One air hose reaches the wrist of a hand-therapy glove and has to feed five digits. This part divides the air.

- The supply hose arrives from the little-finger side. The thumb's tube leaves on the opposite side. Both are 7 mm outside.
- Four finger tubes, 6 mm outside, leave side by side toward the fingers. Pushed on, they swell to 6.7 mm.
- All tubes are soft polyurethane of 4 mm bore. They are pushed on by hand and can be pulled off for service.
- Pressure alternates between +150 and -80 kPa. The total flow is 5 l/min.
- The part hangs on its tubes across the back of the wrist, where there is room for 55 mm across the wrist and 20 mm along it.
- It must be light, and stand sweat and wiping.
- One per glove, 30,000 a year.

Six tubes in three directions suggest a comb: a straight main pipe with a barb at each end, and four barbed branches on one side. It is injection moulded in PP, which is light and doesn't mind sweat.

The branches are 7.5 mm apart, so tubes swollen to 6.7 mm still leave 0.8 mm between them. The main pipe is 5 mm across and 33 mm long between the end barbs' shoulders, or 47 mm with the barbs.

Every barb has a 4.4 mm shank and a 5.2 mm crest, over which a 4 mm tube must stretch. Small collars stop the tubes.

Two pins form the main bore and meet at its middle, where it is 2.2 mm. Four pins on a slide shut off against them and form the branches, from 2 mm. If one branch takes the full flow of 83 cm³/s, the air moves at 27 m/s in its narrowest 3.1 mm². Near atmospheric pressure that is a dynamic pressure of about 0.4 kPa.

The part in build123d (millimetres):

```python
"""Manifold. A comb: the hose comes in at one end, the thumb's tube leaves the other, and four branches feed the fingers."""

import math
from build123d import *

DRAFT = 0.6
BARB_D, BARB_CREST_D, BARB_NOSE_D, BARB_LENGTH, BARB_CONE = 4.4, 5.2, 3.9, 7, 3  # for tube of 4 mm bore
AIR_BORE = 2.4
TUBE_D = 6
MANIFOLD_D, MANIFOLD_LENGTH, BRANCH_PITCH, BRANCH_STUB, COLLAR_D, COLLAR_WIDTH = 5, 33, 7.5, 4.5, 6.6, 1.6
BRANCHES = [BRANCH_PITCH * k for k in (1.5, 0.5, -0.5, -1.5)]
SLOPE = math.tan(math.radians(DRAFT))


def turned(profile, axis=Axis.X):
    """A solid of revolution from points (along the axis, radius)."""
    with BuildPart() as part:
        with BuildSketch(Plane(axis.position, x_dir=axis.direction, z_dir=(0, 1, 0) if abs(axis.direction.Y) < 0.5 else (0, 0, 1))):
            with BuildLine():
                Polyline(*profile, close=True)
            make_face()
        revolve(axis=axis)
    return part.part


def barb(start):
    """The outline of a hose barb from its shoulder outward."""
    crest, end = start + BARB_LENGTH - BARB_CONE, start + BARB_LENGTH
    return [(start, BARB_D / 2), (crest - 0.1, BARB_D / 2), (crest, BARB_CREST_D / 2), (end, BARB_NOSE_D / 2)]


def flipped(profile):
    return [(-s, r) for s, r in profile[::-1]]


def core(d, start, end, axis=Axis.X):
    """A tapered bore, d across at start."""
    return turned([(start, 0), (start, d / 2), (end, d / 2 + SLOPE * abs(end - start)), (end, 0)], axis)


def manifold_cores(reach):
    """The main bore's two halves, then the four branch bores."""
    return [*(core(AIR_BORE - 0.2, 0, side * reach, Axis.Y) for side in (1, -1)),
            *(Pos(0, y, 0) * core(AIR_BORE - 0.4, 0, reach) for y in BRANCHES)]


half, r = MANIFOLD_LENGTH / 2, MANIFOLD_D / 2
arm = [(COLLAR_WIDTH / 2, COLLAR_D / 2), (COLLAR_WIDTH / 2, r), (half - 1, r), (half - 1, COLLAR_D / 2), (half, COLLAR_D / 2), *barb(half)]
branch = [(0, BARB_D / 2), (BRANCH_STUB - 1, BARB_D / 2), (BRANCH_STUB - 1, TUBE_D / 2), (BRANCH_STUB, TUBE_D / 2), *barb(BRANCH_STUB)]
with BuildPart() as part:
    add(turned([(-arm[-1][0], 0), *flipped(arm), *arm, (arm[-1][0], 0)], Axis.Y))
    with Locations(*[(0, y, 0) for y in BRANCHES]):
        add(turned([(0, 0), *branch, (branch[-1][0], 0)]))
    add(manifold_cores(half + BARB_LENGTH + 1), mode=Mode.SUBTRACT)

result = part.part
```
